A small motor in a toy quadcopter drives an acetal wheel through this pinion at up to 32,100 rpm, with 0.79 mN m at full throttle and 2.0 mN m at the current limit. The motor's plain 1 mm shaft stands 4.3 mm out of its front face. The wheel has 55 teeth, module 0.35, 20°, shifted by -0.45, lies 11.2 mm from the motor's axis and spans 1.5 to 3.5 mm from that face. At assembly the motor goes in last, pinion first, through a 5 mm hole in a floor 0.8 mm thick, and must find the mesh blind. The line needs 800,000 a year.

The centre distance leaves 2 x 11.2 / 0.35 - 55 = 9 teeth. So few would be undercut at 20°, so they are shifted by +0.45, which thickens their roots.

PA6 runs quietly on acetal, and moulding suits the volume. At the current limit the tooth force is 2.0 / 1.575 = 1.3 N, about 6 MPa at the root.

- **Grip.** The bore is a hexagon 0.92 mm across flats. Six flats squeeze the 1 mm shaft, and the corners give the plastic somewhere to go, so it is less likely to split than with a round press fit.
- **Length.** At 3.3 mm it covers the whole face of the wheel. It is pressed on until it is flush with the shaft's end, so a flat ram sets its place.
- **Ends.** The leading end has a 45° chamfer 0.6 mm deep, which finds the wheel's teeth. The bore's mouth is flared for the shaft.
- **Tip.** 4 mm across, so it passes the 5 mm hole.

CAD program (build123d, mm):

```python
"""Pinion. Pressed on until the flat ram meets the end of the motor's shaft. Its lower end is chamfered to find the mesh.
z = 0 at that end, flush with the shaft's end and 4.3 mm from the motor's front face; z runs toward the motor."""

import math
from build123d import *

DRAFT = 0.6
MODULE = 0.35
PINION_TEETH = 9
SHIFT = 0.45
PINION_D = 4
PINION_L = 3.3
PINION_AF = 0.92
TOOTH_LEAD = 0.4


def polar(radius, angle):
    return radius * math.cos(math.radians(angle)), radius * math.sin(math.radians(angle))


def peg(d, start, end, draft=DRAFT):
    """A boss or core pin along z: d across at start, growing toward end by its draft."""
    return Solid.make_cone(d / 2, d / 2 + abs(end - start) * math.tan(math.radians(draft)), abs(end - start), Plane((0, 0, start), z_dir=(0, 0, end - start)))


def teeth(count, shift, tip_d, thin):
    """The outline of an involute spur gear of 20 degrees, with a tooth on +x."""
    pitch = MODULE * count / 2
    base, root = pitch * math.cos(math.radians(20)), pitch - MODULE * (1.25 - shift)
    inv = lambda r: math.tan(a := math.acos(min(base / r, 1))) - a
    half = lambda r: math.degrees((MODULE * (math.pi / 2 + 2 * shift * math.tan(math.radians(20))) - thin) / (2 * pitch) + inv(pitch) - inv(r))
    start = max(base, root)
    radii = (start, start + 0.4 * (tip_d / 2 - start), tip_d / 2)
    edges = []
    for k in range(count):
        at = lambda r, side, turn=0: polar(r, (k + turn) * 360 / count + side * half(r))
        edges += [Edge.make_three_point_arc(*(at(r, -1) for r in radii)), Edge.make_line(at(radii[-1], -1), at(radii[-1], 1)),
                  Edge.make_three_point_arc(*(at(r, 1) for r in radii[::-1]))]
        valley = [at(start, 1), at(root, 1), at(root, -1, 1), at(start, -1, 1)]
        edges += [Edge.make_line(a, b) for a, b in zip(valley, valley[1:]) if math.dist(a, b) > 1e-6]
    return Face(Wire(edges))


with BuildPart() as pinion:
    with BuildSketch():
        add(teeth(PINION_TEETH, SHIFT, PINION_D, 0))
        RegularPolygon(PINION_AF / 2, 6, major_radius=False, mode=Mode.SUBTRACT)  # six flats grip the motor's 1 mm shaft
    extrude(amount=PINION_L)
    add(peg(PINION_D - 3 * TOOTH_LEAD, 0, PINION_L, 45), mode=Mode.INTERSECT)
    add(peg(PINION_AF - 0.1, PINION_L - 0.4, PINION_L + 0.05, 30), mode=Mode.SUBTRACT)

result = pinion.part
```
